Several screws on a foam-insulated freezer go into 0.8 mm sheet that cannot be reached from behind once the foam is in. This part gives them a thread.

- Seven places per freezer: four in the cabinet's floor, where it is bolted to its base, and three in the door's edge, for the handle and the latch roller.
- Each place has two M6 positions, 50 mm apart.
- Screws reach 6.2 to 8.3 mm past the sheet's inner face.
- In the door's edge the sheet is flat from 16 mm on one side of the screw line to 17 mm on the other.
- The worst screw, under the latch roller, is pulled with 550 N besides its tightening.
- The part must not turn while a screw is driven. It is buried in rigid foam for life, where some damp can reach it.
- Before the foam is poured, the back of each thread is taped over. This keeps a space 10 mm wide free for the screw's end, to 14 mm past the sheet's inner face.
- Yearly need: 2,800.

The screws need a thread of about one diameter, so I use 6 mm thick S235 flat bar with two M6 threads, 50 mm apart. The shortest screw, at 6.2 mm, still reaches right through the plate.

At 550 N, half the thread's cylinder carries π × 5.35 × 6 / 2 = 50 mm², so the shear is 11 MPa. Steel keeps its thread when a handle is taken off and refitted.

The plate is 25 mm wide, which stays on the flat of the door's edge with 3.5 mm or more to spare on either side. It is 80 mm long, so there are 12 mm beyond each thread. That length, held in the foam, also stops it from turning.

It is sawn, drilled and tapped, and zinc plated against the damp. It has no left or right, and one size serves all seven places.

The model, in CadQuery:

```python
"""Backing plate."""

import cadquery as cq

PLATE, PLATE_PITCH = (25, 80, 6), 50  # tapped backing plates

d = 6

result = (
    cq.Workplane("XY")
    .rect(PLATE[0], PLATE[1])
    .extrude(-PLATE[2])
    .faces(">Z")
    .workplane(origin=(0, 0, 0))
    .pushPoints([(0, -PLATE_PITCH / 2), (0, PLATE_PITCH / 2)])
    .hole(d)
)
```
